- Middle piece of the two-axis joint between a floor scrubber's base and its handle column.
- Datum: centre of the lower, crosswise pin; up along the link.
- Both pins are 12 mm, in flanged bushes 12 × 14 × 12 mm with 1 mm flanges. The lower fork is 46.7 mm wide inside. The upper pin is 120 mm up, fore and aft, in a fork 42.7 mm wide.
- The column leans back 0 to 65 degrees. A fixed 10 mm pin, 25 mm below the lower pin, must stop it at both ends.
- A fixed notched plate, 8 mm thick, 30 mm radius, stands in the middle.
- A 9.92 mm locking pawl slides on the link's axis from 24.5 to 79 mm and lifts 6.5 mm. Its 5 mm cross pin is 74 mm up, fore and aft. Its spring seats at 97 mm.
- The column swings 45 degrees each way; its stops meet sides 44 mm apart, 72.5 mm up.
- Locked load in lean: about 107 N m, with the column's own weight. Wet.
- 4,000 yearly.

With about 107 N m to carry, and slots and bores from five directions, this suits an A380 die casting: slides form the sector's slot from below and the cross pin's slot from front and rear. It is powder coated against the wet.

The body is 44 mm wide, which leaves about 0.35 mm beside each bush flange. Both pin bores are reamed to 14 mm for the bushes. The slot for the notched plate is 9 mm wide at its narrowest and ends 33 mm up, close above the plate's rim, so the pawl is supported just where its nose comes out. The pawl's 10 mm bore is reamed from below and ends in the spring's seat.

The cross pin's slot runs from 61.5 to 84.5 mm and leaves room for the full lift. The lower ear has a notch with a rounded seat at each end, 65 degrees apart, and these meet the fixed pin as stops. Pockets in the sides leave ribs, which keeps the walls even for casting.

The upper pin's hub is held by a web 8 mm thick: the ring grooves round it, from front and rear, each end 4 mm from the middle. About 90 N m of the lean load reaches this web and bends it to about 50 MPa, well under A380's yield of about 160 MPa. A 4 mm web would see four times as much, about 200 MPa, and yield.

CAD program (CadQuery, mm):

```python
"""Link."""

import cadquery as cq
import math

LOWEST = 65
SWING_Z = 120
LINK_HALF = 22
LINK_DEEP = 20
EAR_R = 32
SECTOR_R = 30
STOP_R = 25
PAWL_PIN_D = 5
PAWL_BORE_Z = 97
LINK_WINDOW = (61.5, 84.5)


def tan(degrees):
    return math.tan(math.radians(degrees))


def polar(radius, degrees):
    return radius * math.cos(math.radians(degrees)), radius * math.sin(math.radians(degrees))


def cup(plane, x0, x1, y0, y1, radius, z0, z1, draft=1.0):
    """A rounded oblong drawn from z0 to z1 of the plane with draft."""
    inset = abs(z1 - z0) * tan(draft)
    x, y = (x0 + x1) / 2, (y0 + y1) / 2
    mouth = cq.Sketch().rect(x1 - x0, y1 - y0).vertices().fillet(radius)
    floor = cq.Sketch().rect(x1 - x0 - 2 * inset, y1 - y0 - 2 * inset).vertices().fillet(radius - inset)
    return (
        cq.Workplane(plane)
        .placeSketch(mouth.moved(cq.Location((x, y, z0))), floor.moved(cq.Location((x, y, z1))))
        .loft(ruled=True)
    )


def block(plane, x0, x1, y0, y1, root, tip, draft=0.7):
    """A block of these sizes at z = tip, which grows by its draft toward z = root."""
    grow = 2 * abs(tip - root) * tan(draft)
    return (
        cq.Workplane(plane)
        .workplane(offset=root)
        .center((x0 + x1) / 2, (y0 + y1) / 2)
        .rect(x1 - x0 + grow, y1 - y0 + grow)
        .workplane(offset=tip - root)
        .rect(x1 - x0, y1 - y0)
        .loft(ruled=True)
    )


def post(plane, x, y, root, tip, d, draft=0.7):
    """A boss or core pin, d across at z = tip."""
    base = cq.Plane.named(plane)
    length = abs(tip - root)
    return cq.Workplane(obj=cq.Solid.makeCone(
        d / 2 + length * tan(draft), d / 2, length,
        base.toWorldCoords((x, y, root)), base.zDir * (tip - root),
    ))


def turned(points, at, along):
    """An outline (radius, z) turned about z, then set at a point along a main axis."""
    solid = cq.Workplane("XZ").polyline(points).close().revolve(360, (0, 0, 0), (0, 1, 0)).val()
    return cq.Workplane(obj=solid.moved(cq.Plane(at, along[1:] + along[:1], along).location))


def about_x(body, degrees):
    return body.rotate((0, 0, 0), (1, 0, 0), degrees)


def wedge(grow):
    """The part of the ear left solid toward the stops, moved out by grow."""
    apex = -8 - grow / math.sin(math.atan2(45, 48))
    half = (40 + grow - apex) * 45 / 48
    return [(apex, 0), (40 + grow, -half), (40 + grow, half)]


UP = (0, 0, 1)
ASTERN = (0, 1, 0)
# Reamed bores: at, along, d, depth
LINK_BORES = [((LINK_HALF, 0, 0), (-1, 0, 0), 14, 47), ((0, -LINK_DEEP, SWING_Z), ASTERN, 14, 43),
              ((0, 0, 0), UP, 10, PAWL_BORE_Z)]

deep = LINK_DEEP - LINK_HALF * tan(1)

# One side, drawn along x with its draft: shank and ear, less the pockets between the ribs and the way of the stop pin
link = block("YZ", -deep, deep, 0, SWING_Z, 0, LINK_HALF, 1).union(post("YZ", 0, 0, 0, LINK_HALF, 2 * EAR_R - 0.8, 1))

way_of_pin = [(0, 0), *(polar(45 * 1.2, a - 90) for a in (0, LOWEST / 2, LOWEST))]
notch = cq.Workplane("YZ").polyline(way_of_pin).close().extrude(23).cut(post("YZ", 0, 0, 0, 23, 24, 1))
link = link.cut(notch)
for a in (0, LOWEST):
    link = link.cut(about_x(cup("YZ", STOP_R - 5.4, 50, -5.4, 5.4, 4, 23, 0), a - 90))

for side in (1, -1):
    for y, z0, z1, floor in ((1.8, 30.5, 55, 8), (7.5, 36.5, 55, 3), (1.8, 58.5, 99.5, 8), (7.5, 58.5, 99.5, 4.8)):
        y0, y1 = sorted((side * y, side * 16))
        link = link.cut(cup("YZ", y0, y1, z0, z1, 2.5, LINK_HALF + 1, floor, draft=2.5))
link = link.cut(cup("YZ", -16, 16, 102, 107.5, 2, LINK_HALF + 1, 15.5, draft=2.5))

ear = post("YZ", 0, 0, 23, 9.5, 2 * EAR_R - 10, 2.5).cut(post("YZ", 0, 0, 9, 24, 22, 2.5))
for a in (40, 90, 140, 190):
    ear = ear.cut(about_x(block("YZ", 0, 40, -1.6, 1.6, 9, 24, 2.5), a))
solid_part = (
    cq.Workplane("YZ")
    .workplane(offset=9)
    .polyline(wedge(0.6))
    .close()
    .workplane(offset=15)
    .polyline(wedge(0))
    .close()
    .loft(ruled=True)
)
ear = ear.cut(about_x(solid_part, LOWEST / 2 - 90))
link = link.cut(ear).cut(post("YZ", 0, 0, 23, 0, 11.6, 1.7))

# The round top end
top = (
    cq.Workplane("XZ")
    .moveTo(0, SWING_Z)
    .lineTo(LINK_HALF, SWING_Z)
    .threePointArc((LINK_HALF * math.sqrt(0.5), SWING_Z + LINK_HALF * math.sqrt(0.5)), (0, SWING_Z + LINK_HALF))
    .close()
    .extrude(30, both=True)
    .intersect(block("YZ", -deep, deep, SWING_Z, 150, 0, LINK_HALF, 1))
)
link = link.union(top).mirror("YZ", union=True)

# What the slide from below forms: the slot for the sector, and the cored bore for the pawl
link = link.cut(
    block("XY", -4.5, 4.5, -40, 40, -40, SECTOR_R + 3, 0.9).union(post("XY", 0, 0, SECTOR_R, PAWL_BORE_Z + 2, 6, 1.2))
)

# What a slide from the front (-1) or the rear (1) forms: half the swing bore, the ring round its hub, the slot for the pawl's pin
for way in (1, -1):
    # the two rings leave a web 8 thick, which carries the lean load
    ring = turned([(11.2, 4), (17.6, 4), (18.3, 30), (10.5, 30)], (0, 0, SWING_Z), (0, way, 0))
    slot = cup("XZ", -PAWL_PIN_D / 2 - 0.33, PAWL_PIN_D / 2 + 0.33, *LINK_WINDOW, 2.2, -way * 22, -way * 2, draft=0.7)
    link = link.cut(post("XZ", 0, SWING_Z, -way * 30, 0, 11.6, 1.7)).cut(ring).cut(slot)

# Reamed holes, with the drill's point and a lead-in
for at, along, d, depth in LINK_BORES:
    r, core, finished, lead = d / 2, (d - 0.2) / 2, depth - 0.5, 0.5
    points = [(0, 0), (r + lead, 0), (r, lead), (r, finished), (core, finished), (core, depth), (0, depth + core * tan(31))]
    link = link.cut(turned(points, at, along))

result = link
```
